Four equal pivots move the bucket of a model excavator, and each needs a pin, which makes forty a year. At every pivot the pin passes two 3 mm brass plates with 5 mm H7 holes, their inner faces 28.6 mm apart, and a 1 mm washer outside each plate; between the plates sit bronze bushes or a brass link, and at one pivot also an 8 mm wide cylinder eye in the middle. The joints swing slowly in dry sand under as much as 1,000 N, and the pins must come out with hand tools, from one side.

Plates and washers stack up to 36.6 mm, and the pin has to hold them without clamping. It has a flat head, 7.5 mm across and 0.8 mm thick, at one end and a groove for a standard 4 mm E-clip at the other. The groove starts 37.0 mm from the head, which leaves 0.4 mm of float. Pull the clip, and the pin slides out.

The shank is 4.96 mm, so it has 0.04 mm of running play. In double shear, 1,000 N gives 500 / 19.3 = 26 MPa. Bending is much harder on it, at the pivot with the cylinder eye. If the link gives the pin no support, each half of the load acts 2 mm from the middle and is taken up in a plate 15.8 mm from the middle. That makes 500 × 13.8 = 6,900 N mm, and with a section modulus of 12.0 mm³ 575 MPa. Soft 420 stainless steel yields at about 345 MPa, hardened to 50 HRC at about 1,300 MPa, so a soft pin would bend and a hard one holds.

Wear calls for a hard pin too, since sand gets into the joints. The pin is therefore 420 stainless steel, which can be hardened and resists rust as long as it is not left wet. It is turned from bar, hardened to about 50 HRC and then ground on the shank. A small chamfer at the tip leads it through the row of holes.

The part in CadQuery (millimetres):

```python
"""Linkage pin, at the first of its four places on the machine.

x runs forward from the machine's slew axis, z up from the floor. The pin lies along y, with its head toward -y;
the underside of the head is at y = -18.3.
"""

import math
import cadquery as cq

THICK = 3  # splice, forks, rockers, webs
PIN_PLAY = 0.04  # running play, taken off each pin
PIN_FLOAT = 0.4  # between a pin's grip and its clip
LEAD_IN = 0.3
CLIPS = {4: (3.2, 7, 0.6), 5: (4, 9, 0.7), 6: (4, 9, 0.7), 8: (6, 12, 0.7)}  # DIN 6799 by pin: groove, outside, thickness
WASHERS = {2: (2.2, 5, 0.3), 5: (5.3, 10, 1), 6: (6.4, 12, 1.6)}  # ISO 7089
FOOT = (9, 155)
BOOM_L, BOOM_ANGLE = 327, 70
UPPER_L, UPPER_ANGLE = 309, 29
STICK_ANGLE = 11
EYE_PIN = 5
STICK_HALF, NOSE_T = 13, 1
ROCKER_FOOT = (173.5, 4)
LINKAGE_IN = STICK_HALF + NOSE_T + 0.3


def polar(r, angle, centre=(0, 0)):
    return (centre[0] + r * math.cos(math.radians(angle)), centre[1] + r * math.sin(math.radians(angle)))


HEAD_PIVOT = polar(BOOM_L, BOOM_ANGLE, FOOT)
STICK_PIVOT = polar(UPPER_L, UPPER_ANGLE, HEAD_PIVOT)
LINKAGE_HALF = LINKAGE_IN + THICK + WASHERS[EYE_PIN][2]


def make_pin(d, grip, at):
    root, _, t = CLIPS[d]
    shank, start, end = d - PIN_PLAY, grip + PIN_FLOAT, grip + PIN_FLOAT + t + 0.05
    return (
        cq.Workplane("XY", origin=(at[0], -grip / 2, at[1]))
        .polyline([
            (0, -0.8),
            (d / 2 + 1.25, -0.8),
            (d / 2 + 1.25, 0),
            (shank / 2, 0),
            (shank / 2, start),
            (root / 2, start),
            (root / 2, end),
            (shank / 2, end),
            (shank / 2, end + 0.6),
            (shank / 2 - LEAD_IN, end + 1.2),
            (0, end + 1.2),
        ])
        .close()
        .revolve(360, (0, 0), (0, 1))
    )


along = polar(ROCKER_FOOT[0], STICK_ANGLE, STICK_PIVOT)
rocker_foot = polar(ROCKER_FOOT[1], STICK_ANGLE + 90, along)

result = make_pin(EYE_PIN, 2 * LINKAGE_HALF, rocker_foot)
```
